The patient turns a wrist-worn sensor unit on and off by sliding this part with a fingertip. It moves the lever of a small slide switch and keeps drips out of the opening in the case, at both ends of its travel.

Heights count from the circuit board's top, depths from the switch's front face. The lever is 1.3 mm wide, lies between 0.2 and 1.2 mm high, stands out 1.5 mm and travels 1.5 mm. The case wall runs from 3.6 to 5.2 mm deep. Its opening is 6 mm wide, centred on the travel, and reaches from 0 to 3.1 mm high. Above that the wall is slotted to its top edge, and a tooth on the lid fills the slot. Just inside the wall is a guide pocket, 15 mm wide and 2.1 to 3.6 mm deep, from 1.9 mm below the board's top up to the lid at 3.8 mm. The pocket's inner wall, 1 mm thick, has the same 6 mm slot from the board's top upward. The part drops in from above before the lid goes on. One hundred are made a year.

Drips decide the shape: a shutter wider than the opening, with the grip outside and the drive inside, all in one piece. At this size and number I print it in PA12 powder, in the same batch as other small nylon pieces.

The shutter is 13 mm wide, 5.2 mm high and 1 mm thick, with 0.25 mm of play on each face of the pocket. It moves 0.875 mm to each side, half the lever's travel and half the play on the lever, and there it still overlaps the opening by 6.5 − 0.875 − 3 = 2.625 mm at the side. It reaches 1.65 mm below the opening and 0.45 mm above.

Two prongs straddle the lever with a 1.55 mm slot, so the fingertip moves the part 1.5 + 0.25 = 1.75 mm to throw the lever its full 1.5 mm. The pocket allows 15 − 13 = 2 mm. They overlap the lever by 1 mm and stay 0.5 mm clear of the switch's front. The grip is 4 mm wide and 2.6 mm high. It stands 1.55 mm out of the case and has two grooves for the fingertip.

The model, in build123d:

```python
"""Switch knob."""

import functools
from build123d import *

BOARD_T = 1
BOARD_Z = 7.6
CASE_H = 12.4
ROOM_Y = (-16.8, 23)  # the case's inner faces, from the board's middle; the opening is in the first
SWITCH_AT = (8, -11.6)
LEVER = (1.3, 1.5, 1)
SWITCH_FRONT, KNOB, SHUTTER, KNOB_PLAY, PRONG_CLEAR = 1.6, (4, 3.4, 2.6), (13, 1, 5.2), 0.25, 0.5
C, LOW, HIGH = Align.CENTER, Align.MIN, Align.MAX
BOARD_TOP = BOARD_Z + BOARD_T
SHUTTER_Y, SHUTTER_Z = SWITCH_AT[1] - ROOM_Y[0] - KNOB_PLAY, CASE_H - BOARD_TOP - KNOB_PLAY  # its outer face and its top, from the origin


@functools.cache
def make_switch_knob():
    """A shutter that runs in the case's pocket and keeps the opening covered, with a ribbed grip outside and two prongs for the lever inside.
    Origin on the board's top, 1.6 behind the switch's front face; Y points out of the case."""
    with BuildPart() as knob:
        with Locations((0, SHUTTER_Y, SHUTTER_Z)):
            Box(*SHUTTER, align=(C, HIGH, HIGH))
        chamfer(knob.edges().filter_by(Axis.Z), KNOB_PLAY)
        with BuildSketch(Plane.XY.offset(KNOB_PLAY)) as plan:
            with Locations((0, SWITCH_FRONT + PRONG_CLEAR)):
                Rectangle(KNOB[0], SHUTTER_Y + KNOB[1] - SWITCH_FRONT - PRONG_CLEAR, align=(C, LOW))
                Rectangle(LEVER[0] + KNOB_PLAY, LEVER[1] - PRONG_CLEAR + 2 * KNOB_PLAY, align=(C, LOW), mode=Mode.SUBTRACT)
            chamfer(plan.vertices().group_by(Axis.Y)[0] + plan.vertices().group_by(Axis.Y)[-1], KNOB_PLAY)
            with Locations((0, SHUTTER_Y + KNOB[1])), GridLocations(1.6, 0, 2, 1):
                Circle(0.35, mode=Mode.SUBTRACT)
        extrude(amount=KNOB[2])
    return knob.part


result = make_switch_knob()
```
